Design the rear closure of a 216 x 88 generator case. Positions (x, height) are from the panel's middle, seen from the front.

- Side walls: M4 threads at (±102.5, ±36).
- Covers: M3 screws at x = 0 and ±86.5, 7.25 in from the outer face; their seats are 40 above and below the middle.
- Water fittings: 28 mm hexagons, flats level, at (±66, -0.9). Each collar takes M4 screws at (±48.5, -15.9), (±48.5, 12.1) and (±83.5, 12.1).
- RF socket: (18, -17), 12 mm pass, M3 screws on a 24.7 square; guard posts (M3) 41 x 26 apart about it.
- Switch: M8 at (18, 8).
- Mains inlet: 21 square at (-28, 13), M3 screws 30 apart vertically.
- 25-pin D-sub: (50, 25.85), screws 47.04 apart.
- M5 earth studs: (-88, -28) and (-34, -16).

Fan air leaves here, but no finger may enter. A hose puts 30 N m on a fitting, or 200 N sideways 25 mm out. Yearly need: 800.

This is a plate full of openings with a fixing edge for each cover, so I laser-cut and bend it from 1.5 mm 5052 sheet. Top and bottom flanges, 13 deep and 190 wide, take clinch nuts for the cover screws. Flat lugs at the sides lie on the wall ends, parted from the flanges by 2 mm reliefs so that the bends don't tear them.

Thin sheet holds little thread, so collars and guard posts get holes for clinched nuts and posts, and the earth studs are clinched too. The fittings' windows are hexagons 29 across flats, which leaves 0.5 a side for the tube's position.

Between the D-sub's window and its screw holes only 0.6 mm of metal would remain, too thin to keep, so one slot joins them.

The 108 vents are 4 mm squares on a 5.5 pitch. That leaves webs of one sheet thickness and about 17 cm² for the air.

The model, in CadQuery:

```python
"""Rear panel."""

import math

import cadquery as cq

WIDTH, HEIGHT, DEPTH = 216, 88, 505
SIDE, MID = WIDTH / 2, HEIGHT / 2
SHEET, BEND_R = 1.5, 1.5
CLEAR = {2.5: 2.9, 3: 3.4, 4: 4.5, 5: 5.5}
CLINCH = {3: 4.2, 4: 5.4, 5: 5}  # holes for M3 and M4 nuts and M5 studs
PANEL_T = 7.5
CORNERS = [(x, v) for x in (-102.5, 102.5) for v in (-36, 36)]
WALL_FROM, WALL_TO = PANEL_T + SHEET, DEPTH - SHEET
CENTRE = (WALL_FROM + WALL_TO) / 2
STEP = 2.5
DIMPLE_XS = (-86.5, 0, 86.5)
DIMPLE_Y = 241.5
LEDGE = MID - STEP - SHEET
FLANGE, FLANGE_WIDTH, RELIEF = 13, 190, (2, 4)
FLANGE_HOLE = DEPTH - CENTRE - DIMPLE_Y
PLATE_T = 12
UNDER = MID - PLATE_T / 2
TUBE_R = 22
GROOVE = 10.2
LANES = [k * TUBE_R for k in (-3, -1, 1, 3)]
TUBE_Z = UNDER + GROOVE / 2
FITTING_AF = 28
PORT_WINDOW = FITTING_AF + 1
COLLAR_HOLES = [(-17.5, -15), (-17.5, 13), (17.5, 13)]
HIGH_POST = 12
PCB = 1.6
JACK_AT, JACK_PASS = (18, -17), 12
JACK_HOLES = [(x, v) for x in (-12.35, 12.35) for v in (-12.35, 12.35)]  # IEC 61169-4, 7-16 flange
SWITCH_AT = (JACK_AT[0], JACK_AT[1] + 25)
SWITCH_HOLE = 8.4
GUARD_POSTS = [(x, v) for v in (-13, 13) for x in (-20.5, 20.5)]
INLET_AT, INLET_WINDOW, INLET_HOLES = (-28, 13), 22, [(0, -15), (0, 15)]  # size 3A housing
EARTH_AT, BOND_AT = (-88, -28), (-34, -16)  # the site's strap outside; the inlet's earth inside, on a stud of its own
PORT_AT = [(x, TUBE_Z - MID) for x in (LANES[0], LANES[-1])]
DSUB_AT, DSUB_WINDOW = (50, PLATE_T / 2 + HIGH_POST + PCB + 6.25), (42.5, 11.4)
DSUB_HOLES = [(-23.52, 0), (23.52, 0)]  # IEC 60807-3, 25 poles
VENT, VENT_PITCH = 4, 5.5
VENT_FIELDS = [((-92, 21), (9, 3)), ((-7, 21), (5, 3)), ((82, 21), (3, 3)), ((-7, 4.5), (3, 3)), ((30, 4.5), (2, 3)),
               ((-76, -31), (12, 2)), ((50, -31), (9, 2))]


def around(centre, points):
    return [(centre[0] + x, centre[1] + y) for x, y in points]


VENTS = [(x + i * VENT_PITCH, v + j * VENT_PITCH) for (x, v), (n, m) in VENT_FIELDS for i in range(n) for j in range(m)]


def channel(span, leg):
    """Section of a sheet with a square bend at each side."""
    inside = (
        cq.Sketch()
        .push([(0, (leg + SHEET) / 2)])
        .rect(span - 2 * SHEET, leg - SHEET)
        .reset()
        .vertices("<Y")
        .fillet(BEND_R)
        .reset()
    )
    return (
        cq.Sketch()
        .push([(0, leg / 2)])
        .rect(span, leg)
        .reset()
        .vertices("<Y")
        .fillet(BEND_R + SHEET)
        .reset()
        .face(inside, mode="s")
    )


def end_panel():
    """The panel before its openings: a flange for each cover, a lug for each wall."""
    flanges = cq.Workplane("YZ").placeSketch(channel(2 * LEDGE, FLANGE)).extrude(FLANGE_WIDTH / 2, both=True)
    lug = SIDE - FLANGE_WIDTH / 2 - RELIEF[0]
    cover_holes = (
        cq.Workplane("XZ")
        .pushPoints([(x, FLANGE_HOLE) for x in DIMPLE_XS])
        .circle(CLINCH[3] / 2)
        .extrude(LEDGE, both=True)
    )
    return (
        cq.Workplane("XY")
        .rect(WIDTH, 2 * (LEDGE - RELIEF[1]))
        .extrude(SHEET)
        .pushPoints([(s * (SIDE - lug / 2), 0) for s in (-1, 1)])
        .rect(lug, 2 * LEDGE)
        .extrude(SHEET)
        .union(flanges)
        .pushPoints(CORNERS)
        .circle(CLEAR[4] / 2)
        .cutBlind(SHEET)
        .cut(cover_holes)
    )


COLLAR_SCREWS = [(s * x, v) for s in (-1, 1) for x, v in around(PORT_AT[1], COLLAR_HOLES)]
REAR_HOLES = {CLEAR[3]: around(JACK_AT, JACK_HOLES) + around(INLET_AT, INLET_HOLES), JACK_PASS: [JACK_AT], SWITCH_HOLE: [SWITCH_AT],
              CLINCH[3]: around(JACK_AT, GUARD_POSTS), CLINCH[4]: COLLAR_SCREWS, CLINCH[5]: [EARTH_AT, BOND_AT]}

panel = end_panel()
for d, at in REAR_HOLES.items():
    panel = panel.pushPoints(at).circle(d / 2).cutBlind(SHEET)

result = (
    panel
    .pushPoints(VENTS).rect(VENT, VENT).cutBlind(SHEET)
    .pushPoints([INLET_AT]).rect(INLET_WINDOW, INLET_WINDOW).cutBlind(SHEET)
    .pushPoints([DSUB_AT]).rect(*DSUB_WINDOW).cutBlind(SHEET)
    .pushPoints([DSUB_AT]).slot2D(2 * DSUB_HOLES[1][0] + CLEAR[3], CLEAR[3]).cutBlind(SHEET)
    .pushPoints(PORT_AT).polygon(6, PORT_WINDOW / math.cos(math.pi / 6)).cutBlind(SHEET)
)
```
